- Bridge in a slide stainer that carries the staining platen above waste tank and drawer.
- Datum in mm: x rearward from the front, y left from the middle, z from the bench.
- End plates: inner faces y ±196, M3 screws at x 66 and 176, z 106.
- Platen: underside z 117, x 93 to 159, from y −194; M3 screws at x 105 and 147, y −183 and 127. Below it hang hose spouts at x 126, y −67, −24 and 101, and a drain at (105,113), collars up to 10 across.
- Slides of 76.2 × 26 drop past the platen's end at y 164.
- Air duct, 15 square, hangs below at y 143 and runs back to x 202; screws at x 72 and 178. It blows up at the slides from five 7 mm holes at x 106 to 146, y 141; from y 136 on, the platen is open between its rails.
- Tank hold-down: screws (72,0), (178,0); pushes up with 38 N.
- Motor at the right end: 37 across, axis x 150, z 85.3.
- The drawer's rim passes at z 96.
- 1,000 a year.

The 38 N from the hold-down acts in the middle of a 392 mm span. A flat 2 mm sheet 142 mm wide would bow 38 × 392³/(48 × 70,000 × 95) = 7 mm and tilt the platen. The sheet is therefore folded down at front and back to z 100, which brings this well below 0.5 mm. Below the skirts 4 mm is left for the drawer's rim.

It is 5052 aluminium, laser cut and bent at 2 mm radius. The ends are folded down too and carry the nuts for the end plates.

Finished slides fall through a window of 86 × 51 mm. It leaves 4.9 mm at each end of the longest slide. Past the platen's end at y 164 it is open for 23 mm, so a slide goes through tilted, leading edge first. The window starts at y 136 already, to let the duct's air up to the slides. The rear skirt stops at y 130 so that the duct can pass.

The right end has a notch 30 wide and 5 high, 1.2 mm above the motor's flange. Holes of 12 mm clear the spout and drain collars.

The model, in CadQuery:

```python
"""Shelf."""

import cadquery as cq

T = 2
PLATE_IN = 196
SHELF = 117
SHELF_SCREWS = [(66, 106), (176, 106)]
CLINCH_HOLE = {3: 4.2, 4: 5.4}
CLEAR = {3: 3.4, 4: 4.5}
TRACK_X = 126
PLATEN_END = 136
ORIFICES = (-67, -24, 101)
DRAIN = (105, 113)
PLATEN_SCREWS = [(TRACK_X + dx, y) for y in (-183, 127) for dx in (-21, 21)]
DUCT_Y = 143
DUCT_SCREWS = (72, 178)
IDLER = 48
DRIVE_X = TRACK_X + IDLER / 2
KEEPER_SCREWS = [(x, 0) for x in DUCT_SCREWS]

rim = SHELF - 17


def block(x, y, z):
    """A block between the given limits."""
    return cq.Workplane("XY", origin=(x[0], y[0], z[0])).box(
        x[1] - x[0], y[1] - y[0], z[1] - z[0], centered=False
    )


def side(outer, inner, y, length):
    """A side flange with its strip of top, bent at an inside radius of one thickness."""
    s = 1 if inner > outer else -1
    return (
        cq.Workplane("XZ", origin=(0, y, 0))
        .moveTo(outer, rim)
        .lineTo(outer, SHELF - 2 * T)
        .tangentArcPoint((s * 2 * T, 2 * T))
        .lineTo(inner, SHELF)
        .lineTo(inner, SHELF - T)
        .lineTo(outer + s * 2 * T, SHELF - T)
        .tangentArcPoint((-s * T, -T))
        .lineTo(outer + s * T, rim)
        .close()
        .extrude(length)
    )


# top with the two end flanges
body = block((56, 186), (-PLATE_IN, PLATE_IN), (rim, SHELF)).edges("|X and >Z").fillet(2 * T)
inside = block((56, 186), (T - PLATE_IN, PLATE_IN - T), (rim, SHELF - T)).edges("|X and >Z").fillet(T)
body = body.cut(inside)

body = body.union(side(50, 60, 190, 2 * 190))
body = body.union(side(192, 180, 130, 130 + 190))

# the slides fall and the duct's air rises through here; the platen's rails run on over it to y 164
window = block((TRACK_X - 43, TRACK_X + 43), (PLATEN_END, 187), (SHELF - T, SHELF))
body = body.cut(window.edges("|Z").fillet(2))

# clears the motor
body = body.cut(block((DRIVE_X - 15, DRIVE_X + 15), (-PLATE_IN, T - PLATE_IN), (rim, rim + 5)))

top = cq.Workplane("XY", origin=(0, 0, SHELF))
for points, d in (
    (PLATEN_SCREWS, CLINCH_HOLE[3]),
    ([DRAIN, *[(TRACK_X, y) for y in ORIFICES]], 12),
    ([(x, DUCT_Y) for x in DUCT_SCREWS] + KEEPER_SCREWS, CLEAR[3]),
):
    body = body.cut(top.pushPoints(points).circle(d / 2).extrude(-T))

# screws through both end flanges
body = body.cut(
    cq.Workplane("XZ", origin=(0, PLATE_IN, 0))
    .pushPoints(SHELF_SCREWS)
    .circle(CLINCH_HOLE[3] / 2)
    .extrude(2 * PLATE_IN)
)

result = body
```
